This part closes the back of a rotary table's housing. It is also the rear wall of an air cylinder and carries the spindle's rear bearing. Datum: the housing's rear face, forwards positive.

- Housing bore 204 mm; a 6 mm air port opens into it at 29.
- Ring piston, 200 mm outside and 92 inside, slides on this part. At rest its back is at 31.9; it moves 1.1 mm forwards. Air must reach its whole back at once.
- Sealed ball bearing 50 x 80 x 16, rear face at 29. It must be free to float. A circlip of 31 mm radius turns just behind it.
- Spindle tail 45 mm in diameter, ending at -10, sealed against coolant.
- Air at 5 to 7 bar.
- The housing face reaches 118 mm from the axis.
- 300 needed yearly.

Everything here is round about one axis, so it is turned from cast iron, painted outside.

A snout 92 mm in diameter runs forwards inside the piston. Its outside guides the piston's inner seal and its 80 mm bore holds the bearing, with 6 mm of wall between. The seat runs 1 mm past the bearing, so it can float. A 70 mm recess behind clears the circlip.

The piston rests on a narrow land, 2 mm high and 52 mm in radius, so air gets behind nearly all of it. Opposite the port the spigot drops to 190 mm, which leaves a ring channel 7 mm deep for the air. An O-ring behind the port seals the spigot.

At 7 bar the case is pushed back with 0.7 x π x (102² - 46²) = 18 kN. Eight M6 screws on a 216 mm circle take 2.3 kN each through a 10 mm flange. A 62 mm seat at the back takes the tail's lip seal.

The part in CadQuery (millimetres):

```python
"""Rear case. z runs forwards along the axis from the housing's front face; the brief's datum, the rear face, is at z = -205."""

from math import hypot
import cadquery as cq

DEPTH = 205
CLEAR = {4: 4.5, 5: 5.5, 6: 6.6, 8: 9, 12: 13.5}
FIT = 0.03
EASY = 0.05
CORD = {2: (1.55, 2.8), 3: (2.4, 4)}
REAR_OUT = 40
REAR_W = 16
REAR_X = -160
TAIL_X = -DEPTH - 10
CLIP_X = REAR_X - REAR_W
REAR_BOLTS = (108, 8, 22.5)
CLAMP_X = -146
DISC_T = 1
RUNNING = 0.2
STROKE = 0.3
PACK = [CLAMP_X - k * (RUNNING + DISC_T) for k in (1, 2, 3, 4)]  # the backs of the four thin clamp rings that the piston presses together
PISTON_X = PACK[-1] - STROKE
PISTON_L = 22
PISTON_IN = 46
STOP_X = PISTON_X - PISTON_L
GALLERY_R = 102
PORT_X = -176


def seal_groove(radius, middle, cord):
    depth, width = CORD[cord]
    return radius - depth, radius + 1, middle - width / 2, middle + width / 2


REAR_CASE = ([(114, TAIL_X, 1), (114, -DEPTH, 0.5), (GALLERY_R - FIT, -DEPTH), (GALLERY_R - FIT, PORT_X - 6, 1), (95, PORT_X - 6), (95, STOP_X - 2, 1), (52, STOP_X - 2), (52, STOP_X),
              (PISTON_IN - EASY, STOP_X), (PISTON_IN - EASY, REAR_X + 3, 1.5)],
             [(31, TAIL_X, 1), (31, TAIL_X + 8), (28.5, TAIL_X + 8), (28.5, CLIP_X - 4), (35, CLIP_X - 4), (35, CLIP_X - 1), (REAR_OUT, CLIP_X - 1),
              (REAR_OUT, REAR_X + 3, 1)])  # the sealed bearing floats
REAR_GROOVE = seal_groove(GALLERY_R, PORT_X - 14, 3)


def chamfered(outline):
    """The corners of a turned outline, with each chamfer as two of them."""
    points = []
    for k, (r, z, *size) in enumerate(outline):
        if not any(size):
            points.append((r, z))
            continue
        for near_r, near_z, *_ in (outline[k - 1], outline[(k + 1) % len(outline)]):
            step = size[0] / hypot(near_r - r, near_z - z)
            points.append((r + (near_r - r) * step, z + (near_z - z) * step))
    return points


def turned(points):
    return cq.Workplane("XZ").polyline(points).close().revolve(360, (0, 0, 0), (0, 1, 0))


outside, bore = REAR_CASE
r0, r1, z0, z1 = REAR_GROOVE
bolt_r, bolt_count, bolt_start = REAR_BOLTS

result = (
    turned(chamfered(outside + bore[::-1]))
    .cut(turned([(r0, z0), (r1, z0), (r1, z1), (r0, z1)]))
    .copyWorkplane(cq.Workplane("XY"))
    .polarArray(bolt_r, bolt_start, 360, bolt_count)
    .hole(CLEAR[6], DEPTH + 20)
)
```
